A sheet cover hides a turning shaft that runs along a beam and into a column. Behind the column the cover's end is open, and this part shuts it.

- Datum: y = 0 on the column's rear face, positive to the rear; z = 0 on the beam's top.
- The column's corner is rounded to 7 mm. The cover ends 0.5 mm short of the column's side.
- Inside the cover, the rear wall is at y = 21.6 and the roof at z = 95.6; the bend between them has an inner radius of 1.5. The sheet is 1.52 mm DC01, powder coated.
- The cover stands on the beam by a screwed flange on its rear wall, and is lifted off upwards.
- The shaft is 15.9 mm thick, with its axis at y = -34.9, z = 49.9.
- No load but a hand's push; fingers must stay out. 300 a year.

This is a flat plate, laser-cut from the cover's own 1.52 mm DC01, so it welds to the cover without a change of thickness and is coated with it.

It is 35.6 mm wide and 93.1 mm high. The rear and top edges follow the inside of the cover, and the corner between them is rounded to 1.52 to sit in the bend. The front edge reaches 14 mm past the column's rear face. That is twice the corner radius, so the plate overlaps the flat side and leaves only the 0.5 mm slit. It still stays 13 mm from the shaft.

The lower edge ends 2.5 mm above the beam. The screwed flange alone then bears on the beam, and the gap is too small for a finger.

CAD program (FreeCAD, mm):

```python
"""Shaft cover stop.

Here y = 0 lies 39.85 in front of the column's rear face, which is at y = BACK.
z = 0 is the beam's top, and x = 0 the cover's end beside the column.
"""

import FreeCAD as App
import Part
from FreeCAD import Vector

SHEET = 1.52
TUBE_H = 69.85
TUBE_R = 7
FRONT = -30
BASE_Z = 103
BACK = FRONT + TUBE_H
DECK = BASE_Z + TUBE_H
COVER_TOP = 270
COVER_Y = (-27, 63)
COVER_GAP = 2.5

front, back, top = BACK - 2 * TUBE_R, COVER_Y[1] - SHEET, COVER_TOP - DECK - SHEET
piece = Part.makeBox(SHEET, back - front, top - COVER_GAP, Vector(-SHEET, front, COVER_GAP))  # shuts the cover behind the column

# round the upper back corner
corner = [e for e in piece.Edges
          if abs(e.CenterOfMass.y - back) < 1e-4 and abs(e.CenterOfMass.z - top) < 1e-4]
piece = piece.makeFillet(SHEET, corner)

result = piece
Part.show(result)
```
